- Holds apart the inner rings of two ball bearings (25 × 52 × 15) on a robot's wheel axle.
- Datum: the face of the first inner ring that looks toward the second; the second ring's facing side lies 14 mm along the axle.
- Axle: steel, Ø25.01.
- Inner rings: end faces reach Ø33.6. The bearings' outer rings sit either side of a 14 mm rib with a 46 mm bore.
- An M8 screw in the axle's end clamps rings and spacer with up to about 15 kN.
- It turns with the axle at 58 rpm, in a sealed hub, -20 to +40 °C outside.
- 240 a year.

Length is what matters here. At 14 mm, the same as the rib between the outer rings, the screw can be pulled tight without loading the balls sideways; both faces must therefore be square and parallel.

The bore is 25.2 mm, so the sleeve slides over the axle and is located by its faces alone. The outside is 32 mm: inside the 33.6 mm of the ring faces, so it touches no seal or outer ring, and 7 mm clear of the rib.

With 0.5 mm outer chamfers the end face measures 31 over 25.2, or 256 mm². At 15 kN that is 59 MPa. Aluminium would bear it too, but it shrinks more than the steel axle in frost and would slacken the clamp. Alloy steel keeps step with the axle. It is turned from tube.

The model, in CadQuery:

```python
"""Hub spacer. z runs along the axle; the datum, the first inner ring's face, lies at z = 48, and the second ring's at z = 62."""

import cadquery as cq

EDGE = 0.5

HUB_BEARING = (25, 52, 15)
INNER_HUB_X = 33
OUTER_HUB_X = 62

START = INNER_HUB_X + HUB_BEARING[2]

spacer = (
    cq.Workplane("XY", origin=(0, 0, START))
    .circle(32 / 2)
    .extrude(OUTER_HUB_X - START)
    .edges("%CIRCLE")
    .chamfer(EDGE)
    .faces(">Z")
    .workplane()
    .hole(HUB_BEARING[0] + 0.2)
)

result = spacer
```
